An operator swings this lever through 90° to open or close a 250 A switch in a distribution board. It should insulate the hand and be comfortable to grip. Volume: 30,000 a year.

Taken from the shaft's axis and the outer face of the steel end plate:
- The shaft's splined end stands 6.75 mm out of the plate. It has four teeth, 20 mm over the tips, 14 mm at the root and 4.5 mm wide, at ±40° to the horizontal at ON. An M5 thread is in its end.
- The plate is 2 mm thick and has a 23.5 mm hole round the shaft, which may serve as a bearing.
- At ON the lever points forward and 40° up. It swings down to OFF.
- A tie rod with a 9 mm washer stands 8.5 mm out of the plate, 38 mm from the axis and 34° above the lever at ON.
- Free room: 180 mm radius, and 29 mm out from the plate.

The hand may push 150 N at the tip, against a stop.

Glass-filled PA6 insulates the hand and is stiff enough, and injection moulding gives the whole lever in one piece if its walls stay even.

The lever is 155 mm long. Its shank is 12.5 mm thick, hollowed from the outside to 2.8 mm walls. Near the boss it is 24 mm wide, with a section modulus of about 780 mm³. A push of 150 N at the tip, 135 mm away, gives 150 × 135 / 780 = 26 MPa. The grip widens to 32 mm and is hollowed from both sides, with a 2.4 mm web between.

A journal, drafted to 23.2 mm, reaches through the end plate and runs in its hole, so side loads from the hand go into steel. The spline socket inside it is 8.75 mm deep. At 23 N m each tooth takes about 700 N on some 2.1 × 8.75 mm of flat flank, or 38 MPa. Ribs tie the journal to the boss.

The screw sits in a well 27 mm wide, with room for a wide washer that spreads its load on the plastic.

The part in CadQuery (millimetres):

```python
"""Handle. It points along x; +z looks toward the housing.
The origin is on the shaft's axis in the handle's middle plane, 7.25 mm out from the end plate's outer face."""

import cadquery as cq

DRAFT = 0.6
BORE_DRAFT = 1
PLAY = 0.15
SPLINE_D, SPLINE_ROOT, SPLINE_W, SPLINE_CORNER = 20, 14, 4.5, 0.6
SPLINE_TEETH = (-40, 40)  # uneven, so that the handle can't go on a quarter turn out of step with the blades
SCREW_D = 5
BRACKET_T = 2
SHAFT_HOLE = 23.5
HANDLE_R, HANDLE_ON, HANDLE_DRAFT, HANDLE_EDGE = 155, 40, 2, 1.2
HANDLE_WALL, HANDLE_WEB, HANDLE_ROOT = 2.8, 2.4, 0.8  # the grip is hollowed from both sides, the shank from the outside
BOSS_D, BOSS_BLEND, BOSS_RIM, SHANK_T, ROOT_W, HANDLE_GAP = 34, 30, 1.5, 12.5, 25, 1
COLLAR_AT, WAIST_W, COLLAR_W, COLLAR_H, RIDGE = 80, 21, 2.6, 1.1, 0.4
GRIP_W, GRIP_T, GRIP_CROWN, GRIP_CORNER = 32, 17.5, 3, 6
BOSS_WELL = 27  # the boss is hollow from both sides
SOCKET_FLOOR, SCREW_SEAT = 0.5, -2.5  # from the handle's middle plane


def drafted(outline, z0, z1, draft=DRAFT, edge=0):
    """A sketch's prism that narrows from z0 to z1, where its edge may be rounded."""
    prism = cq.Workplane().placeSketch(outline).extrude(abs(z1 - z0), taper=draft)
    if edge:
        prism = prism.faces(">Z").edges().fillet(edge)
    if z1 < z0:
        prism = prism.mirror("XY")
    return prism.translate((0, 0, z0))


def drive_spline(play=0):
    spline = cq.Sketch()
    for angle in SPLINE_TEETH:
        spline = spline.rect(2 * SPLINE_D, SPLINE_W + 2 * play, angle=angle)
    return (
        spline.clean()
        .circle(SPLINE_D / 2 + play, mode="i")
        .circle(SPLINE_ROOT / 2 + play)
        .clean()
        .vertices()
        .fillet(SPLINE_CORNER)
        .reset()
    )


def handle_collar():
    return (
        cq.Workplane()
        .box(COLLAR_W, WAIST_W + 2 * COLLAR_H, SHANK_T + 2 * COLLAR_H)
        .edges("|X")
        .fillet(HANDLE_EDGE + COLLAR_H)
        .faces("<X or >X")
        .edges()
        .fillet(COLLAR_H)
        .translate((COLLAR_AT, 0, 0))
    )


shoulder = HANDLE_R - GRIP_CROWN
outline = (
    cq.Sketch()
    .segment((shoulder, GRIP_W / 2), (COLLAR_AT, WAIST_W / 2))
    .segment((0, ROOT_W / 2))
    .segment((0, -ROOT_W / 2))
    .segment((COLLAR_AT, -WAIST_W / 2))
    .segment((shoulder, -GRIP_W / 2))
    .arc((HANDLE_R, 0), (shoulder, GRIP_W / 2))
    .assemble()
    .vertices(">X")
    .fillet(GRIP_CORNER)
    .reset()
    .circle(BOSS_D / 2)
    .clean()
    .vertices(cq.selectors.BoxSelector((1, -BOSS_D, -1), (BOSS_D, BOSS_D, 1)))
    .fillet(BOSS_BLEND)
    .reset()
)
outline_wire = outline.wires().val()
outline.reset()

hollows = (
    cq.Sketch()
    .face(outline_wire.offset2D(-HANDLE_WALL)[0])
    .circle(BOSS_D / 2, mode="s")
    .push([(COLLAR_AT, 0)])
    .rect(HANDLE_WALL, GRIP_W, mode="s")
    .reset()
    .clean()
    .vertices(
        cq.selectors.BoxSelector((0, -GRIP_W, -1), (BOSS_D / 2 - 1, GRIP_W, 1))
        + cq.selectors.BoxSelector(
            (COLLAR_AT - HANDLE_WALL, -GRIP_W, -1), (COLLAR_AT + HANDLE_WALL, GRIP_W, 1)
        )
    )
    .fillet(HANDLE_EDGE)
    .reset()
)
shank_hollow = cq.Sketch().face(hollows.faces("<X").val().outerWire())
grip_hollow = cq.Sketch().face(hollows.reset().faces(">X").val().outerWire())
journal = cq.Sketch().circle((SHAFT_HOLE - PLAY) / 2)  # runs in the end plate's hole
ribs = cq.Sketch()  # tie the journal to the boss
for angle in SPLINE_TEETH:
    ribs = ribs.rect(BOSS_D - HANDLE_WALL, HANDLE_WALL, angle=angle - HANDLE_ON)
ribs = ribs.clean()
well = cq.Sketch().circle(BOSS_WELL / 2)
rim = cq.Sketch().circle(BOSS_D / 2 - BOSS_RIM)
journal_end = SHANK_T / 2 + HANDLE_GAP + BRACKET_T

above = (
    cq.Workplane("XZ")
    .polyline([
        (-BOSS_D, SHANK_T / 2),
        (COLLAR_AT, SHANK_T / 2),
        (HANDLE_R, GRIP_T / 2),
        (HANDLE_R, GRIP_T),
        (-BOSS_D, GRIP_T),
    ])
    .close()
    .extrude(GRIP_W, both=True)
)
handle = (
    drafted(outline, 0, GRIP_T / 2, HANDLE_DRAFT)
    .cut(above)
    .edges()
    .filter(lambda e: e.BoundingBox().zmin > HANDLE_WALL)
    .fillet(HANDLE_EDGE)
)
handle = handle.union(handle.mirror("XY")).union(handle_collar())

# A fine ridge runs round the middle, where the mould parts
ridge = cq.Sketch().face(outline_wire.offset2D(RIDGE)[0])
handle = handle.union(cq.Workplane().placeSketch(ridge).extrude(RIDGE, both=True))

handle = handle.union(drafted(rim, -SHANK_T / 2, -SHANK_T / 2 - BOSS_RIM, HANDLE_DRAFT, HANDLE_ROOT))
for side in (1, -1):
    handle = handle.cut(drafted(grip_hollow, side * GRIP_T / 2, side * HANDLE_WEB / 2, BORE_DRAFT, HANDLE_ROOT))
handle = (
    handle.cut(drafted(shank_hollow, -GRIP_T / 2, SHANK_T / 2 - HANDLE_WALL, BORE_DRAFT, HANDLE_ROOT))
    .cut(drafted(well, SHANK_T / 2, SOCKET_FLOOR, BORE_DRAFT, HANDLE_ROOT))
    .union(drafted(ribs, SOCKET_FLOOR, SHANK_T / 2 - HANDLE_GAP))
    .union(drafted(journal, SOCKET_FLOOR, journal_end))
    .cut(drafted(drive_spline(PLAY), journal_end, SOCKET_FLOOR).rotate((0, 0, 0), (0, 0, 1), -HANDLE_ON))
    .cut(drafted(well, -SHANK_T / 2 - BOSS_RIM, SCREW_SEAT, HANDLE_DRAFT, HANDLE_ROOT))
    .cut(cq.Workplane().circle(SCREW_D / 2 + PLAY).extrude(GRIP_T, both=True))
)

result = handle
```
